- A soft gripper hangs from this stem and is evacuated through it. Heights are from the shoulder that presses on the gripper's rubber seal.
- Port below: M10 × 1, threaded from 2 to 8.5 mm down, hard floor at 10 mm with a 5 mm air hole; tightened to 2 N m with a spanner.
- Spring: 10 mm outside, 8.8 mm inside, standing from 3.5 to 23 mm up; coils close at 4.5 mm.
- Fixed sleeve: 7 mm bore from 23 to 38.5 mm up, then a 9 mm recess up to 40 mm. The stem slides 13 mm in it, and must stop on metal at the end of that travel.
- At 40 mm up a hose block screws in by an M5 stud, 6.2 mm long. It comes off, so spring and sleeve can go on from above.
- Bending in the worst landing: 0.37 N m, before friction in the slide adds to it.
- Make 3,000 a year, for daily wiping.

Because the hose block comes off, nothing at the top is wider than the sleeve's bore, and head and tube can be one piece. It is turned from 12 mm hexagon bar, in brass, and nickel plated; the tube is cut first, on a centre, so that it stays straight.

The hexagon is 3.5 mm long. Above it a seat, 8.2 mm across and 6.5 mm long, centres the spring and stops the sleeve after 13 mm, with the coils still 2 mm from closing. The tube is 6.94 mm across.

Air wants a wide bore and the M5 thread a narrow one. So the stem is drilled from the nose, 6.5 mm and then 5 mm, and the top 9 mm stay at the 4.2 mm core size, tapped for 7.5 mm. The tube's wall is 0.97 mm. In the worst landing it sees 370 N mm / 24 mm³ = 15 MPa.

The model, in CadQuery:

```python
"""Twin stem. Head and tube in one, bored through, and tapped M5 at the rear."""

import math
import cadquery as cq

PORT_D = 10
M5_D = 5
M5_DRILL = 4.2
LEAD_IN = 0.3
NOSE_L = 10
NOSE_CHAMFER, NOSE_RELIEF_D, NOSE_RELIEF_L = 0.7, 8.6, 2
NOSE_BORE, NOSE_FLOOR, TUBE_BORE, DRILL_POINT = 6.5, 2, 5, 140
HEX_AF, HEX_CHAMFER, HEX_LAND = 12, 30, 0.96  # the corners are turned off to 0.96 of the flats
TWIN_HEX_H = 3.5
SEAT_D = 8.2
LONG_SEAT_H = 6.5
GUIDE_D, GUIDE_PLAY = 7, 0.06  # a plain bearing, with PTFE grease that is renewed every 500 hours
TAP_L, PLUG_L = 7.5, 9  # M5 in the rear end, and the length left at its core size
SLEEVE_L = 17
LONG_SPRING_L = 19.5
TWIN_SLEEVE_Z = TWIN_HEX_H + LONG_SPRING_L
TWIN_REAR = TWIN_SLEEVE_Z + SLEEVE_L
ROD_L = LONG_SPRING_L - LONG_SEAT_H + SLEEVE_L
TWIN_BORES = [(NOSE_BORE, NOSE_L + TWIN_HEX_H - NOSE_FLOOR), (TUBE_BORE, NOSE_L + TWIN_REAR - PLUG_L)]  # diameter, and depth from the nose


def hexagon(af, height):
    """A length of hexagon bar on z = 0, its corners on x and turned off below and above."""
    land, reach = HEX_LAND * af / 2, 0.6 * af
    bevel = (reach - land) * math.tan(math.radians(HEX_CHAMFER))
    turned = (
        cq.Workplane("XZ")
        .polyline([(0, 0), (land, 0), (reach, bevel), (reach, height - bevel), (land, height), (0, height)])
        .close()
        .revolve(360, (0, 0, 0), (0, 1, 0))
    )
    return cq.Workplane("XY").polygon(6, af / math.cos(math.radians(30))).extrude(height).intersect(turned)


def spigot(d, length, tip, relief_d, relief_l):
    """A male thread that hangs from z = 0, with its relief and lead-in."""
    return (
        cq.Workplane("XZ")
        .polyline([(0, 0), (0, -length), (d / 2 - tip, -length), (d / 2, tip - length), (d / 2, -relief_l),
                   (relief_d / 2, -relief_l), (relief_d / 2, 0)])
        .close()
        .revolve(360, (0, 0, 0), (0, 1, 0))
    )


def drilled(d, depth):
    """A drill's hole from z = 0 upward, with its point."""
    point = d / 2 / math.tan(math.radians(DRILL_POINT / 2))
    return (
        cq.Workplane("XZ")
        .polyline([(0, 0), (d / 2, 0), (d / 2, depth), (0, depth + point)])
        .close()
        .revolve(360, (0, 0, 0), (0, 1, 0))
    )


# M10 x 1 nose, hexagon and spring seat
head = (
    hexagon(HEX_AF, TWIN_HEX_H)
    .union(spigot(PORT_D, NOSE_L, NOSE_CHAMFER, NOSE_RELIEF_D, NOSE_RELIEF_L))
    .union(cq.Workplane("XY", origin=(0, 0, TWIN_HEX_H)).circle(SEAT_D / 2).extrude(LONG_SEAT_H))
)

rod = (
    cq.Workplane("XY", origin=(0, 0, TWIN_REAR - ROD_L))
    .circle((GUIDE_D - GUIDE_PLAY) / 2)
    .extrude(ROD_L)
    .faces(">Z")
    .edges()
    .chamfer(LEAD_IN)
)

stem = head.union(rod).faces(">Z").workplane().cboreHole(M5_DRILL, M5_D, TAP_L)
for d, depth in TWIN_BORES:
    stem = stem.cut(drilled(d, depth).translate((0, 0, -NOSE_L)))

result = stem
```
